- Job: carries crockery in a sideboard's cupboard. A solid cherry strip, 20 mm deep, is glued along its front edge by others.
- Datum: the front face of the cupboard's back panel, measured forwards.
- The cupboard's walls are 676.5 mm apart.
- Four supports, two on each wall, have their centres at 39 and 405 mm. Each is a flat plate 10 mm wide that reaches 12 mm out from the wall.
- A hinge post, 47 mm thick, stands against one wall from 444 mm forwards. The shelf must come in past it, through a 629.5 mm opening.
- Load: 250 N spread, with 3 mm of sag at most.
- It must not slide when dishes are pulled out.
- Heated room, dry winters and damp summers; cherry moves 1.1% across its grain.
- Seen with the door open, among cherry surfaces.
- 300 a year.

Between the back and the hinge post there are 444 mm. A solid cherry shelf filling that depth would move nearly 5 mm with the seasons, so I use cherry-faced plywood, sawn to 672.5 x 420 mm. With its front strip it is 440 deep and keeps 2 mm clear at the back, the post and both walls.

At 15 mm thick it sags 5 x 250 x 676³ / (384 x 8,000 x 118,000) = 1.1 mm.

Four seats are routed in the underside, 4 mm deep, 12 wide and 16 in from the ends. They drop over the support plates with 1 mm to spare at each side, so the shelf can't slide forwards, and 11 mm of board is left above them.

It is longer than the opening, but tilted by 23° it measures 672.5 cos 23° + 15 sin 23° = 625 mm and passes.

The part in CadQuery (millimetres):

```python
"""Shelf, its underside on z = 0. y runs backwards from the board's front edge, which lies 422 mm in front of the back panel."""

import cadquery as cq

WIDTH = 1750
DEPTH = 530
PANEL, SHELF_T = 18, 15  # sides, partitions and bottom; shelves
THIN = 6  # back, dust decks, door panels and drawer bottoms
SURROUND_T = 20
FILLER_W = 60
LIPPING = 20  # solid cherry on the front edges of partitions, decks and shelves
SHELF_GAP = 2
SEAT_W = 12
SEAT_L = 16
SEAT_DEPTH = 4
PIN_INSET = 37
GAP = 3
MIDDLE_W = 340
HALF = WIDTH / 2
INNER_X = HALF - PANEL
PARTITION_X = (MIDDLE_W + GAP) / 2
BAY_X = PARTITION_X + PANEL / 2
BAY_W = INNER_X - BAY_X
SHELF_Y = SURROUND_T + FILLER_W + SHELF_GAP
SHELF_W, SHELF_D = BAY_W - 2 * SHELF_GAP, DEPTH - THIN - SHELF_GAP - SHELF_Y
PIN_ROWS = (SHELF_Y + PIN_INSET, SHELF_Y + SHELF_D - PIN_INSET)


def shelf_seats():
    return [(s * SHELF_W / 2, y - SHELF_Y - LIPPING) for s in (-1, 1) for y in PIN_ROWS]


result = (
    cq.Workplane("XY")
    .box(SHELF_W, SHELF_D - LIPPING, SHELF_T, centered=(True, False, False))
    .pushPoints(shelf_seats())
    .slot2D(2 * SEAT_L, SEAT_W)
    .cutBlind(SEAT_DEPTH)
)
```
